Between a robot's forearm and its wrist we need a joining piece that turns with the wrist. Behind it is a reducer's output face, Ø140 with a Ø100 recess 4 mm deep, which can be tapped M8. In front, the wrist's neck ends 27 mm from that face. It has a Ø100 pilot 32 mm long, ten M10 threads and two 10 mm pins on a Ø76 circle; the pins stand out 10 mm. Beyond the pilot the neck is Ø102. The reducer's face also has a radial slot, 8 mm wide at radius 62 and in line with the neck's pins, for a pin that clocks the collar. On the same line the rear of the collar's rim needs a notch, 6 mm wide and 10 mm deep, for the gauge key that sets the axis's zero.

A Ø38 shaft runs through the middle at its own speed, and the reducer's grease must not follow it forward. From 17 to 20 mm past the reducer's face the shaft grows to Ø39. The joint sees 1.1 kN m of bending and torque peaks of 1.8 kN m. It may not stand out past the reducer's Ø156 case. Volume is 400 a year.

The neck covers its own threads from the front, so the collar is screwed to the neck first, from behind, and then to the reducer from the front.

It is turned from 6061-T6, Ø148 and 60.5 mm long; it hangs far out on the arm, so it should be light. A Ø100 spigot centres it on the reducer, and a 30 mm deep bore takes the neck's pilot.

Eighteen M8 x 65 screws on Ø124 pass outside the Ø102 neck. At 18 kN each, which the aluminium under their heads can bear, friction holds 2.4 kN m. The ten M10, at 27 kN each, hold only about 1.2 kN m, so the two pins drive the rest. They enter radial slots, because the pilot already centres. The M10 heads are sunk and end inside the spigot's length.

A Ø52 seat at the rear takes a 38 x 52 x 7 shaft seal against the grease.

CAD program (CadQuery, mm):

```python
"""Wrist collar. z runs forward along the forearm from the elbow's axis, J3; the reducer's output face lies at z = 708."""

import math
import cadquery as cq

WRIST_X = 1030  # J3 to the wrist centre, along the forearm
PLAY = 0.04  # off the diameter of a spigot or a shaft that is pushed into its bore: h7 in H7
LEAD_IN = 0.5
DRILL_POINT = 140
NOTCH_W, NOTCH_L = 6, 20

# ISO 4762 cap screws, ISO 273 medium holes
M8_CLEAR, M8_SINK = 9, 14
M10_CLEAR, M10_SINK = 11, 17.5


def polar(r, angle):
    return r * math.cos(math.radians(angle)), r * math.sin(math.radians(angle))


def circle_of(d, count, first=0):
    return [polar(d / 2, first + 360 * k / count) for k in range(count)]


def groups_of(d, groups, count, step, first=0):
    return [polar(d / 2, first + 360 * g / groups + step * (k - (count - 1) / 2)) for g in range(groups) for k in range(count)]


J4_GEAR_HIGH = 48
SPIGOT_H = 4
FORE_FACE = 256
BELL_Z = 404
NECK_END = -295
NECK_PILOT = 100
NECK_PILOT_L = 30
NECK_CIRCLE = 76
NECK_DOWEL = (10, 24)
NECK_DOWEL_IN = 14
NECK_POINTS = circle_of(NECK_CIRCLE, 12)  # two dowels and ten screws
NECK_DOWEL_POINTS = NECK_POINTS[::6]
NECK_SCREW_POINTS = [p for p in NECK_POINTS if p not in NECK_DOWEL_POINTS]
NECK_GRIP = 20

J5_TRACK_D = 38

COLLAR_X, COLLAR_D, COLLAR_PILOT, COLLAR_SEAL = FORE_FACE + BELL_Z + J4_GEAR_HIGH, 148, 100, (J5_TRACK_D, 52, 7)
NECK_X = WRIST_X + NECK_END
COLLAR_END = NECK_X + NECK_PILOT_L
COLLAR_SEAL_X = COLLAR_X - 2
COLLAR_START = COLLAR_X - SPIGOT_H + 0.5
J4_DOWEL_D, J4_DOWEL_L = 8, 20

# The half section, anticlockwise, with a lead-in on each square outside corner.
spigot_r = (COLLAR_PILOT - PLAY) / 2
outer_r = COLLAR_D / 2
pilot_r = NECK_PILOT / 2
bore_r = (J5_TRACK_D + 4) / 2
seal_r = COLLAR_SEAL[1] / 2
seal_end = COLLAR_SEAL_X + COLLAR_SEAL[2]
section = [
    (seal_r + LEAD_IN, COLLAR_START),
    (spigot_r - LEAD_IN, COLLAR_START),
    (spigot_r, COLLAR_START + LEAD_IN),
    (spigot_r, COLLAR_X),
    (outer_r - LEAD_IN, COLLAR_X),
    (outer_r, COLLAR_X + LEAD_IN),
    (outer_r, COLLAR_END - 3),
    (outer_r - 3, COLLAR_END),
    (pilot_r + LEAD_IN, COLLAR_END),
    (pilot_r, COLLAR_END - LEAD_IN),
    (pilot_r, NECK_X),
    (bore_r + LEAD_IN, NECK_X),
    (bore_r, NECK_X - LEAD_IN),
    (bore_r, seal_end + LEAD_IN),
    (bore_r + LEAD_IN, seal_end),
    (seal_r, seal_end),
    (seal_r, COLLAR_START + LEAD_IN),
]
collar = cq.Workplane("XZ").polyline(section).close().revolve(360, (0, 0, 0), (0, 1, 0))

# output counterbores and holes
collar = (
    collar.faces(">Z").workplane(origin=(0, 0, 0))
    .pushPoints(groups_of(124, 6, 3, 15, 30))
    .cboreHole(M8_CLEAR, M8_SINK, 8)
)

# neck counterbores and holes
collar = (
    collar.faces("<Z").workplane(origin=(0, 0, 0))
    .pushPoints(NECK_SCREW_POINTS)
    .cboreHole(M10_CLEAR, M10_SINK, NECK_X - NECK_GRIP - COLLAR_START)
)

# the pilot centres, the dowels only drive
dowel_slots = (
    cq.Workplane("XY", origin=(0, 0, NECK_X))
    .pushPoints(NECK_DOWEL_POINTS)
    .slot2D(NECK_DOWEL[0] + 4, NECK_DOWEL[0])
    .extrude(-(NECK_DOWEL[1] - NECK_DOWEL_IN + 2))
)

# J4 dowel hole, reamed for a pin that is pressed half its length into the joint's face
r, depth = J4_DOWEL_D / 2, J4_DOWEL_L / 2
point = 1 / math.tan(math.radians(DRILL_POINT / 2))
dowel_hole = (
    cq.Workplane("XZ", origin=(62, 0, COLLAR_X))
    .polyline([(0, 0), (r, 0), (r, depth), (r - 0.15, depth), (r - 0.15, depth + 1), (0, depth + 1 + point * r)])
    .close()
    .revolve(360, (0, 0, 0), (0, 1, 0))
)

# At an axis's zero a stepped gauge key drops into the notches of both links, and the encoder is set by it
zero_notch = (
    cq.Workplane("XY", origin=(COLLAR_D / 2 - 3 + NOTCH_L / 2, 0, COLLAR_X))
    .slot2D(NOTCH_L, NOTCH_W)
    .extrude(10)
)

result = collar.cut(dowel_slots).cut(dowel_hole).cut(zero_notch)
```
